The deck carries the slewing ring of a 1.4 t demolition robot on its welded chassis. Measured from the slew axis, it rests on two 10 mm side plates with outer faces 195 mm to each side, a cross plate 67 to 77 mm ahead and another 215 to 225 mm behind. The ring has a 330 mm centring bore, a 412 mm flange and sixteen M12 screws on a 380 mm circle, half a pitch off the forward axis, which reach 18 mm below its seat. An oil swivel of 110 mm diameter hangs through the middle on four M10 screws, on a 150 mm circle at 45°.

The slew pinion's end cap passes 3 mm above the plane of the ring's seat, between 226 and 278 mm from the axis. The arm tilts the ring with up to 9 kNm and turns it with 2.4 kNm. Sixty are needed a year.

The ring needs a flat, stiff seat on a frame that welding has distorted. I take a 450 mm square of 25 mm S355, plasma-cut and welded in, and machine it only afterwards.

A bridge mill faces the top 3 mm down round a 329.94 mm spigot, which centres the ring with 0.06 mm play. The cut runs out to the plate's edges, not just under the ring. The corners reach 308 mm from the axis, so they lie under the pinion's path, and without the cut its cap would touch them.

That leaves 22 mm under the ring, enough for the screws' 18 mm of thread. At 9 kNm the most loaded screw sees 4 × 9,000 / (16 × 0.38) = 5.9 kN, little for an M12. The swivel sits on the uncut spigot, and its 114 mm hole leaves 2 mm all round.

CAD program (FreeCAD, mm):

```python
"""Slew deck."""

import math
import FreeCAD as App
import Part
from FreeCAD import Vector

DECK_T = 25
DECK_HALF = 225
SEAT_STEP = 3
RING_PILOT = 330
PILOT_PLAY = 0.06
RING_OUTER_PCD = 380
RING_BOLTS = 16
SWIVEL_D = 110
SWIVEL_PCD = 150


def polar(r, angle):
    return (r * math.cos(math.radians(angle)), r * math.sin(math.radians(angle)))


def circle_of(pcd, count, start=0):
    return [polar(pcd / 2, start + 360 * k / count) for k in range(count)]


def drill(shape, points, d, start, end):
    """Round holes at points of the XY plane, from start up to end."""
    return shape.cut([Part.makeCylinder(d / 2, end - start, Vector(x, y, start)) for x, y in points])


def deck_blank():
    blank = Part.makeBox(2 * DECK_HALF, 2 * DECK_HALF, DECK_T, Vector(-DECK_HALF, -DECK_HALF, 0))
    corners = [e for e in blank.Edges if e.BoundBox.ZLength > DECK_T / 2]
    blank = blank.makeFillet(25, corners)
    return drill(blank, [(0, 0)], SWIVEL_D + 4, 0, DECK_T)


part = deck_blank()

# the ring's seat, round the spigot that centres it
seat_base = Vector(0, 0, DECK_T - SEAT_STEP)
seat = Part.makeCylinder(2 * DECK_HALF, SEAT_STEP, seat_base)
spigot = Part.makeCylinder((RING_PILOT - PILOT_PLAY) / 2, SEAT_STEP, seat_base)
part = part.cut(seat.cut(spigot))

part = drill(part, circle_of(RING_OUTER_PCD, RING_BOLTS, 180 / RING_BOLTS), 12, 0, DECK_T)  # M12
part = drill(part, circle_of(SWIVEL_PCD, 4, 45), 10, 0, DECK_T)  # M10

result = part.removeSplitter()
Part.show(result)
```
